A small quadcopter stands on one of these under each motor. It also closes the motor's housing from below. Dimensions in millimetres, x from the arm's pivot along the arm, z from the ground.

- Motor: 6.0 diameter, axis x 15, lower end z 9.5. It must not slide out.
- Housing: radius 4.15 round the motor, underside z 13.1.
- A catch on its outer side, at x 19.15, is 1.8 wide, stands out 0.68 and has its upper face at z 20.85.
- The arm has a channel 2.8 wide, open below, from the housing back toward the pivot. Cover it from x 5.5.
- Two 0.5 leads leave the motor's lower end and must reach that channel.
- When folded, another arm's foot comes close: on the outer side stay within 5.35 of the motor's axis.
- Hard landing: 10 N upward at the ground, which the motor should not carry.
- 800,000 a year.

The landing load should go round the motor, so the foot is a cup whose rim bears on the housing at z 13.1. Two ribs inside stop 0.2 mm short of the motor's end: they catch it if it slips but don't prop it. Three more ribs, on a 5.8 mm circle, grip the can.

A strap 0.7 mm thick and 3.8 wide rises outside the housing and snaps over the catch. It reaches 4.88 mm from the axis, inside the 5.35 allowed. The catch is flat and the strap is round, so the catch's corners push it out furthest: it bends 0.68 mm on a free length of 7.9. Its window leaves two curved legs, whose inner edges lie 0.53 from their neutral axis, so the strain is 3 × 0.68 × 0.53 / 7.9² = 1.7 %. ABS yields at 2 to 3 %, and a snap that is closed once should stay below about 1.8 %. A strap 1.05 thick and 4.6 wide would be too stout: its inner edges would lie 0.86 from the neutral axis, and the strain would be 2.8 %.

On the arm's side a duct lets the leads turn under the motor and rise into the channel. A 1.1 mm plate covers the channel, and two low keys hold it in line. The piece is symmetrical about the arm, so one mould serves every corner at 800,000 a year.

The part in FreeCAD (millimetres):

```python
"""Foot."""

import math

import FreeCAD as App
import Part
from FreeCAD import Vector

plate = 1.1  # floor, duct, cover and the arm's walls
rib_t = 1.1
draft = 0.6
play = 0.1  # each side of what moves or drops in
seam_z = 13.0  # the underside of arm and housing lies play above this
arm_l = 15.0
beam_half = 2.5
arm_z0 = seam_z + play
pod_r = 4.15
pod_z = 22.5
pod_lip = 1.0
duct_half = 0.75
duct_x, duct_z = 9.6, 6.4
strap_half, strap_t, strap_z0, strap_z1 = 1.9, 0.7, 8.0, 22.2  # thin and narrow, so that it passes the catch at 1.7 % strain
strap_window_half = 1.1
strap_catch_z = 21.0
cone_z, toe_r = 5.5, 1.7
cover_x, key_l = 5.5, 4.0
motor_d = 6.0
motor_l = 12.0
motor_z = pod_z - pod_lip
foot_crush = 0.1


def lean(height, angle=draft):
    return height * math.tan(math.radians(angle))


def polygon(points):
    return Part.makePolygon(points + points[:1])


def rib(x0, x1, y0, y1, z0, z1, taper=draft):
    """A block on an outline at z0, which narrows toward z1."""
    (x0, x1), (y0, y1) = sorted((x0, x1)), sorted((y0, y1))
    outlines = []
    for z, d in ((z0, 0), (z1, lean(abs(z1 - z0), taper))):
        outlines.append(polygon([Vector(x0 + d, y0 + d, z), Vector(x1 - d, y0 + d, z), Vector(x1 - d, y1 - d, z), Vector(x0 + d, y1 - d, z)]))
    return Part.makeLoft(outlines, True, True)


def turned(profile, x=0.0, y=0.0):
    """A round body from its (radius, z) profile, standing at x, y."""
    face = Part.Face(polygon([Vector(r, 0, z) for r, z in profile]))
    return face.revolve(Vector(0, 0, 0), Vector(0, 0, 1), 360).translated(Vector(x, y, 0))


def across(profile, x, width):
    """A (y, z) profile drawn across the body, width wide about x."""
    face = Part.Face(polygon([Vector(x - width / 2, y, z) for y, z in profile]))
    return face.extrude(Vector(width, 0, 0))


def crush_ribs(z0, z1, crush):
    """Three sharp ribs without draft that the motor's can crushes, from their lead-in at z0 to z1."""
    crest, deep = motor_d / 2 - crush, 0.8
    sections = []
    for z, back in ((z0, 0.4), (z0 + math.copysign(1.0, z1 - z0), 0), (z1, 0)):
        sections.append(polygon([Vector(crest + back, 0, z), Vector(crest + back + deep, -lean(deep, 30), z), Vector(crest + back + deep, lean(deep, 30), z)]))
    ridge = Part.makeLoft(sections, True, True)
    return [ridge.rotated(Vector(0, 0, 0), Vector(0, 0, 1), angle).translated(Vector(arm_l, 0, 0)) for angle in (0, 120, 240)]


def strap_window():
    window = rib(arm_l, arm_l + pod_r + 3, -strap_window_half - 0.12, strap_window_half + 0.12, strap_z0 - 1, strap_catch_z)
    return window.cut(turned([(0, strap_z0 - 1), (pod_r - lean(arm_z0 - strap_z0 + 1), strap_z0 - 1), (pod_r, arm_z0), (pod_r - 0.1, strap_z1), (0, strap_z1)], arm_l))


def foot_room():
    """The cup that grips the motor, two ribs that keep it from sliding out, and the duct for the leads."""
    seat, bore = motor_z - motor_l - 2 * play, (motor_d + play) / 2
    room = turned([(0, plate), (toe_r - 0.85, plate), (bore - 0.02, cone_z + 0.4), (bore + 0.08, arm_z0 - 0.3), (bore + 0.35, arm_z0), (0, arm_z0)], arm_l)
    for hand in (1, -1):
        room = room.cut(rib(arm_l - rib_t / 2 - 0.04, arm_l + rib_t / 2 + 0.04, hand * (bore - 0.9), hand * pod_r, 0, seat))
    for ridge in crush_ribs(arm_z0 - 0.4, plate, foot_crush):
        room = room.cut(ridge)
    return room.fuse(rib(duct_x + plate, arm_l - 1, -duct_half - 0.1, duct_half + 0.1, arm_z0, duct_z + plate)).removeSplitter()


inner = pod_r + 0.03
# it clips over the arm's catch outside the pod
strap = turned([(pod_r - 0.5, strap_z0), (pod_r + 0.1, strap_z0), (inner + strap_t, arm_z0 - 1), (inner + strap_t, arm_z0), (inner + strap_t - 0.07, strap_z1 - 0.3), (inner + strap_t - 0.15, strap_z1),
                (inner + 0.3, strap_z1), (inner + 0.07, strap_z1 - 0.5), (inner, arm_z0), (pod_r - 0.5, arm_z0)], arm_l)
strap = strap.common(across([(hand * (strap_half - lean(abs(z - arm_z0))), z) for hand, zs in ((1, (strap_z0, arm_z0, strap_z1)), (-1, (strap_z1, arm_z0, strap_z0))) for z in zs], arm_l + pod_r, pod_r))
strap = strap.cut(strap_window())

foot = turned([(0, 0), (toe_r, 0), (pod_r - lean(arm_z0 - cone_z), cone_z), (pod_r, arm_z0), (0, arm_z0)], arm_l)
foot = foot.makeFillet(1.0, [e for e in foot.Edges if isinstance(e.Curve, Part.Circle) and e.BoundBox.ZMax < cone_z + 0.1])
# duct for the leads, and the cover of the arm's channel with its two keys
parts = [
    rib(duct_x, arm_l, -duct_half - plate - 0.1, duct_half + plate + 0.1, arm_z0, duct_z),
    rib(cover_x, arm_l, -beam_half, beam_half, arm_z0, arm_z0 - plate),
]
for hand in (1, -1):
    parts.append(rib(duct_x + plate - key_l, duct_x + plate, hand * (beam_half - plate - play), hand * (beam_half - plate - play - 0.7), arm_z0, arm_z0 + 0.5, 10))
parts.append(strap)
for part in parts:
    foot = foot.fuse(part).removeSplitter()
foot = foot.cut(foot_room()).removeSplitter()

result = foot
Part.show(result)
```
